The middle of a toy steering-wheel remote has a round opening, which needs a coloured cap like a horn button. It does not move.

Heights are from the plane where the remote's two shells meet:
- The opening is 20.2 mm across. Behind it, a flat land out to 23 mm faces inward at 10 mm.
- The front face is domed at 135 mm radius, with its top at 13.6 mm.
- Inside, parts stand from a radius of 15.7 mm outward, and a circuit board lies at 1.5 mm.

The shell is ABS. A thumb may press on the cap with 30 N, and a child must not be able to prise it out. 50,000 a year.

To stop a child from prising it out, the cap goes in from behind. A flange 23 mm across and 1.2 mm thick lies against the land, so a pull from the front loads plastic against plastic.

A push works the other way and loads the cement on the flange. The land has about 92 mm², so 30 N gives 0.3 MPa. The cap is ABS like the shell, so a solvent cement suits both.

The 20 mm body leaves 0.1 mm all round. Its top follows the shell's dome, 0.9 mm proud, with a 0.8 mm rounded edge. The wall is about 1.4 mm throughout and hollow behind, so it does not sink. The cap moulds open and shut, with the parting line and gate at the flange, where the shell hides them.

CAD program (CadQuery, mm):

```python
"""Centre cap."""

import math
import cadquery as cq

HUB_H = 13.6
DOME_R = 135
ROCKER_PROUD = 0.9
CAP_D, CAP_Z, CAP_FLANGE = 20, 10, 23


def dome(radius, lift=0.0):
    """Height of the hub's face at a radius, or of a face that lies so far above it."""
    return HUB_H - DOME_R + math.sqrt((DOME_R + lift) ** 2 - radius**2)


r, foot = CAP_D / 2, CAP_Z - 1.2
top = lambda radius, depth=0: (radius, dome(radius, ROCKER_PROUD - depth))
rim = cq.selectors.NearestToPointSelector((0, 0, top(r - 0.05)[1]))
cap = (
    cq.Workplane("XZ")
    .moveTo(*top(0))
    .threePointArc(top(r / 2), top(r - 0.05))
    .lineTo(r, CAP_Z)
    .lineTo(CAP_FLANGE / 2, CAP_Z)
    .lineTo(CAP_FLANGE / 2, foot)
    .lineTo(r - 1.3, foot)
    .lineTo(*top(r - 1.4, 1.4))
    .threePointArc(top(r / 2, 1.4), top(0, 1.4))
    .close()
    .revolve(360, (0, 0, 0), (0, 1, 0))
    .edges(rim)
    .fillet(0.8)
)

result = cap
```
